A spring-applied holding brake squeezes a lined disc between a moving armature and a fixed face. Design the fixed face. The brake holds a servo shaft at rest and does no stopping, so heat is no concern.

Datum: the lining's surface, z = 0, with your part in front of it. The lining is a ring of 121 outside and 101 inside. Springs press on it with 2040 N, and its friction is 0.35 to 0.5. Four spacers, 10 outside and 6.4 in the bore, end at z = 0 at radius 66.5, at 45°; behind them are M6 threads in the magnet body.

A toothed hub of 68 diameter turns through the middle. A rubber dust band is stretched from the magnet body, 148 in diameter, to your part. A potted wiring ring stands 7.2 in front of z = 0, and nothing may touch it. Make 5,000 a year.

At the highest friction this face takes 2040 x 0.5 x 0.0556 = 57 N m, about 210 N at each spacer. A plain steel ring does that, so the shape follows from its neighbours and from flatness.

The plate is 5.7 thick, which leaves 1.5 mm to the wiring ring. Screw heads would use that up, so the four 6.6 holes are countersunk to 13.5 and the heads lie flush. Under each cone 2.25 mm of full hole remains.

The outside is 148, like the magnet body, so the dust band sits straight. The bore of 72 clears the hub by 2 mm all round.

S235 is cut from plate and then ground on both faces: the brake's gap is only 0.2 mm, and a wavy face would eat into it. Holes and countersinks come last. With no heat to store, the plate needs no more mass.

The model, in CadQuery:

```python
"""Counterplate. z = 0 is its front face, toward the wiring ring; the lining's surface lies at z = 5.7."""

import cadquery as cq

BRAKE_D = 148
COUNTER_T = 5.7
PLATE_BORE = 72
SPRING_R = 66.5
COUNTERSINK_D = 13.5
CLEARANCE = {2.5: 2.7, 3: 3.4, 4: 4.5, 5: 5.5, 6: 6.6, 8: 9}


plate = cq.Workplane("XY").circle(BRAKE_D / 2).circle(PLATE_BORE / 2).extrude(COUNTER_T)

# The holes are drilled from the front, the wiring ring's side.
plate = (
    plate.faces("<Z")
    .workplane(origin=(0, 0, 0))
    .polarArray(SPRING_R, 45, 360, 4)
    .cskHole(CLEARANCE[6], COUNTERSINK_D, 90)
)

result = plate
```
